The sliding tube of a telescopic fan stand; it carries the neck and head. Heights count from the top of the outer pole, with the fan at its lowest.

- Upper end: a blind socket, 25.2 mm bore and 62 mm deep, with its mouth at +32.5. An M5 thumb screw in its side, at +70.5, presses on the tube and holds it there.
- A collet grips the tube at about +25. The collet's sleeve ends at −26.
- The outer pole has a 33.4 mm bore and ends at −367.
- Two plastic rings, 33.0 mm across and 16 long, sit on the tube, each on a 3 mm cross pin at mid-length. One stops the rise against the sleeve's end; the other guides the foot.
- Travel: 220 mm.
- Bending: 7.2 N m at the collet. The motor is then 631 mm above it and should not wobble visibly.
- The tube is seen, and slides under the collet for years. 200,000 a year.

A 25 mm tube fits the socket. In S235 with a 0.6 mm wall it has 274 mm³, so 7.2 N m gives 26 MPa.

The stop ring must meet the sleeve after 220 mm, so its top starts at −246 and its pin at −254. The tube runs on to −357, 10 mm short of the outer pole's end, which makes it 451.5 mm long. Measured from the foot, the 3.1 mm pin holes are at 103 and 8 mm.

The long tail is there for stiffness. At full height the guide ring is still 154 mm below the collet, and its 0.2 mm play a side becomes 0.2 × 631/154 = 0.8 mm at the motor.

Stock tube is sawn and pierced through both walls. It is chrome plated, since the collet would scrape paint.

The part in FreeCAD (millimetres):

```python
"""Inner pole, drawn upward from its foot at z = 0, which is the brief's -357.

POLE_TOP, INNER_FOOT and HOUSING_Z count from the floor, 400 below the brief's datum.
"""

import FreeCAD as App
import Part
from FreeCAD import Vector

POLE_TOP = 400
INNER_D, INNER_WALL, TRAVEL = 25, 0.6, 220
SPIGOT_L = 26
STOP_L = 16
STOPS = (0, 95)
INNER_FOOT = POLE_TOP - SPIGOT_L - TRAVEL - STOP_L - STOPS[1]
LOCK_LIFT = 1.5
NUT_TOP = 31
HOUSING_Z = POLE_TOP + NUT_TOP + LOCK_LIFT
SOCKET_L = 62
INNER_L = HOUSING_Z + SOCKET_L - INNER_FOOT
INNER_HOLES = [(z + STOP_L / 2, 3.1) for z in STOPS]  # for the stop pins

pole = Part.makeCylinder(INNER_D / 2, INNER_L).cut(
    Part.makeCylinder(INNER_D / 2 - INNER_WALL, INNER_L)
)
for z, d in INNER_HOLES:
    pole = pole.cut(
        Part.makeCylinder(d / 2, 2 * INNER_D, Vector(0, -INNER_D, z), Vector(0, 1, 0))
    )

result = pole
Part.show(result)
```
